To release the clutch, a cable has to pull a spinning plate back against 2.7 kN of springs. This lever joins the two. The datum is its pivot, an upright sleeve 22 mm outside.

The clutch shaft crosses at right angles, 132 mm behind the pivot. Round it turns the plate's 48 mm hub, which carries a release bearing 68 mm outside; only its outer ring, from 61 mm diameter outward, may be pushed. Between the bearing's face and the bolt heads on the clutch cover there are 16 mm along the shaft. The cable hooks on 314 mm behind the pivot, at the shaft's height, and pulls parallel to the shaft with 1.13 kN.

The plate must lift square, or the clutch drags. The lever has to go on after plate and bearing are fitted. 300 a year.

A lever that swings tilts as it pushes, and a ring pressed on one side would tilt the plate with it. So the far half of the jaw is cut away. The fork then touches the ring along its edge straight above and below the shaft, and the push stays on the axis.

That leaves only a band over the top to carry on to the cable, 60 mm high at the shaft. The force acts across the plate's thickness: 1.13 kN × 182 mm = 205 N m. At 12 mm thick the bending stress there is about 142 MPa. The middle of the band also runs 70 mm above the cable's line, so 1.13 kN × 70 mm = 79 N m twists it, with about 31 MPa of shear. Together that makes about 152 MPa, fine for S355, and 12 mm still fits the 16 mm space.

The 52 mm slot clears the hub by 2 mm and is open at the far side, so that the fork hooks over the assembled clutch. It is a laser-cut plate, welded to its sleeve and zinc plated, with a 5 mm hole for the wire.

The part in build123d (millimetres):

```python
"""Release fork. The pivot stands at y = 0. The bearing rocks on two edges, straight above and below the shaft, so that the pressure plate lifts square."""

import math
from build123d import *

def polar(radius, angle, centre=(0, 0)):
    return centre[0] + radius * math.cos(math.radians(angle)), centre[1] + radius * math.sin(math.radians(angle))


def heading(a, b):
    return math.degrees(math.atan2(b[1] - a[1], b[0] - a[0]))


AXLE = (205, 205)
S4 = polar(90, 60)  # steering shaft
S3 = polar(111, 105, S4)  # range shaft
S2 = polar(100, 45, S3)  # countershaft
S1 = polar(85, 135, S2)  # input shaft
FORK_PIVOT_Y = 100
FORK_L = 314
RELEASE_T = 12
FORK_BACK, FORK_JAW, FORK_RELIEF, FORK_MOUTH = 100, 46, 40, -25  # from the shaft; the mouth is a direction
SLEEVE_D = 22
SIDE = Plane.YZ


def face_of(edges):
    face = Face(Wire(edges))
    return face if face.normal_at().Z > 0 else -face


def outline(*points):
    """A face through points (u, v), or (u, v, radius) for a rounded corner."""
    corners = []
    for before, point, after in zip(points[-1:] + points[:-1], points, points[1:] + points[:1]):
        here, radius = Vector(*point[:2]), point[2] if len(point) > 2 else 0
        back, on = (Vector(*before[:2]) - here).normalized(), (Vector(*after[:2]) - here).normalized()
        half = math.radians(back.get_angle(on)) / 2
        corners.append((here + back * (radius / math.tan(half)), here + (back + on).normalized() * (radius / math.sin(half) - radius), here + on * (radius / math.tan(half))) if radius else (here,))
    arcs = [Edge.make_three_point_arc(*c) for c in corners if len(c) == 3]
    return face_of(arcs + [Edge.make_line(a[-1], b[0]) for a, b in zip(corners, corners[1:] + corners[:1]) if (a[-1] - b[0]).length > 1e-6])


def discs(centres, d):
    return [Pos(*c) * face_of([Edge.make_circle(d / 2)]) for c in centres]


def normals(circles):
    """The outward direction of each straight of a band round circles (u, v, radius) that are listed anticlockwise."""
    return [heading(a, b) - math.degrees(math.acos((a[2] - b[2]) / math.dist(a[:2], b[:2]))) for a, b in zip(circles, circles[1:] + circles[:1])]


def band(circles, more=0):
    """The lines and arcs of a band drawn tight round the circles, each grown by more; one with a negative radius presses on its back."""
    edges, ways = [], normals(circles)
    for k, (u, v, r) in enumerate(circles):
        start, wrap, after = ways[k - 1], (ways[k] - ways[k - 1]) % 360 - 360 * (r < 0), circles[(k + 1) % len(circles)]
        edges.append(Edge.make_three_point_arc(*(polar(r + more, start + wrap * f, (u, v)) for f in (0, 0.5, 1))))
        edges.append(Edge.make_line(polar(r + more, ways[k], (u, v)), polar(after[2] + more, ways[k], after[:2])))
    return edges


def hull(circles, more=0):
    return face_of(band(circles, more))


def slot(a, b, width):
    return hull([(*a, width / 2), (*b, width / 2)])


def pad(plane, faces, low, high, mode=Mode.ADD):
    """Extrudes faces drawn on the plane, between two heights above it."""
    extrude([plane.offset(low) * f for f in (faces if isinstance(faces, list) else [faces])], amount=high - low, dir=plane.z_dir, mode=mode)


def cut(plane, faces, low=-2000, high=2000):
    pad(plane, faces, low, high, Mode.SUBTRACT)


def moved(points, by):
    return [(u + by[0], v + by[1]) for u, v in points]


INPUT = moved([S1], AXLE)[0]

axis, start = INPUT[0] - FORK_PIVOT_Y, SLEEVE_D / 2
with BuildPart() as fork:
    jaws = [(start + 14, -13, 20), (axis - 35, -FORK_JAW, 20), (axis, -FORK_JAW, 4), (axis, FORK_RELIEF, 6), (axis + 25, FORK_RELIEF, 15), (axis + 100, -12, 30)]
    shape = outline((start, -13), *jaws, (FORK_L + 14, -12, 8), (FORK_L + 14, 12, 8), (axis + 45, FORK_BACK, 20), (axis - 35, FORK_BACK, 20), (start, 13))
    pad(SIDE, shape, -RELEASE_T / 2, RELEASE_T / 2)
    cut(SIDE, [slot((axis, 0), polar(30, FORK_MOUTH, (axis, 0)), 52)] + discs([(FORK_L, 0)], 5))

result = fork.part
```
